- Outer side of the head half of a couch top. It covers the main beam behind it and carries the deck's edge and an accessory rail.
- Datum: lower head-end corner; x along the couch, z up. The rear half's side begins at x = 935.
- Deck underside at z = 94, with M5 screws at x = 72, 388, 534 and 873, 10 from the outer face. A moving cover passes 6 below z = 0.
- Behind, a 20 mm beam: M8 screws come through it at x = 90 to 870, every 130, z = 57, and reach 15 past it. M5 screws from outside go to a plate behind it at x = 190, 540 and 890, z = 31, and to the beam at x = 32, z = 13.
- End plate: M5 screws at x = 10, z = 33 and 83.
- Rail outside: M6 at x = 40, 901 and 920, z = 57; M4 at x = 8, z = 49 and 65.
- Load: 1 kN from the deck. Hands touch it.
- 40 a year, half for each side of the couch.

Most of this piece is a pattern of holes in a flat bar shape, so I cut it as a plate: 6061-T6, 935 × 94 × 20 mm, laser-cut, drilled and painted.

The thickness follows from the screws. 20 mm gives the M8 screws from the beam their 15 mm of thread without breaking out under the rail. It also lets the deck's M5 threads go 14 mm into the top edge, on its centre line.

Holes for screws that pass to the pieces behind are plain 5.5 mm. Those for the beam's and the rail's screws are threaded right through. All the holes in the face go through, and the edge threads lie on the centre, so the same piece serves either side of the couch.

The deck's 1 kN is carried into the beam by seven M8 screws, about 140 N each. Cut edges are broken by 0.3 mm by hand before painting, because patients and staff hold on here. That includes the four 20 mm edges at the corners: if only the edges round the two faces were broken, the lower corner at the head end would stay sharp, and it is in reach.

CAD program (FreeCAD, mm):

```python
"""Front side. Drawn in the couch's own coordinates: the brief's datum lies at x = 290, y = 1047, the brief's z is y here, and the thickness runs along z."""

import FreeCAD as App
import Part
from FreeCAD import Vector

CLEAR = {3: 3.4, 4: 4.5, 5: 5.5, 6: 6.6, 8: 9, 10: 11, 12: 13.5, 16: 17.5, 20: 22}
EDGE_BREAK = 0.3  # cut edges that a hand meets are broken this far before they are coated
Y = Vector(0, 1, 0)
Z = Vector(0, 0, 1)


def grid(xs, ys):
    return [(x, y) for x in xs for y in ys]


def pair(half, middle=0):
    return middle - half, middle + half


def drill(d, points, depth, way=-Z):
    """Holes from points along way."""
    return [Part.makeCylinder(d / 2, depth + 0.01, Vector(*p) - way * 0.01, way) for p in points]


def pierce(d, points):
    """Holes right through a plate."""
    return [Part.makeCylinder(d / 2, TOP_SIDE + 2, Vector(x, y, -1)) for x, y in points]


GUIDE_HIGH = 30
DECK_TOP = 1043
TOP_X, TOP_Z, TOP_SPLIT = (290, 2400), (1047, 1153), 1225
TOP_SIDE = 20
PANEL_DEEP = 12
SOLE_THICK = 10
SOLE_Z = DECK_TOP + GUIDE_HIGH
UNDER_PANELS = TOP_Z[1] - PANEL_DEEP
SPAR_BOLTS = range(380, 2380, 130)
DECK_PANELS = {"Head panel": (TOP_X[0], 750), "Middle panel": (752, 1235), "Foot panel": (1237, TOP_X[1])}
SIDE_RAIL_Z = (1090, 1118)
FRONT_RAIL_BOLTS = (330, 1191, 1210)
FRONT_SIDE_BOLTS = (480, 830, 1180)
END_SCREW_Z, SPAR_SCREWS, RAIL_END_SCREWS = (1080, 1130), grid((322, 1324), (1060,)), grid((298,), pair(8))


def panel_screws(name):
    return pair((DECK_PANELS[name][1] - DECK_PANELS[name][0]) / 2 - 72, sum(DECK_PANELS[name]) / 2)


xs = (TOP_X[0], TOP_SPLIT)
end = TOP_X[0] + TOP_SIDE / 2
rail_z = sum(SIDE_RAIL_Z) / 2

side = Part.makeBox(xs[1] - xs[0], UNDER_PANELS - TOP_Z[0], TOP_SIDE, Vector(xs[0], TOP_Z[0], 0))
side = side.makeChamfer(EDGE_BREAK, side.Edges)

holes = pierce(CLEAR[5], grid(FRONT_SIDE_BOLTS, (SOLE_Z + SOLE_THICK / 2,)) + grid((end,), END_SCREW_Z) + [(x, z) for x, z in SPAR_SCREWS if xs[0] < x < xs[1]])
holes += pierce(4, [(x, rail_z + z) for x, z in RAIL_END_SCREWS])
holes += pierce(6, grid(FRONT_RAIL_BOLTS, (rail_z,)))
holes += pierce(8, [(x, rail_z) for x in SPAR_BOLTS if xs[0] < x < xs[1]])
holes += drill(5, [(x, UNDER_PANELS, TOP_SIDE / 2) for name in DECK_PANELS for x in panel_screws(name) if xs[0] < x < xs[1]], 14, -Y)

result = side.cut(holes)
Part.show(result)
```
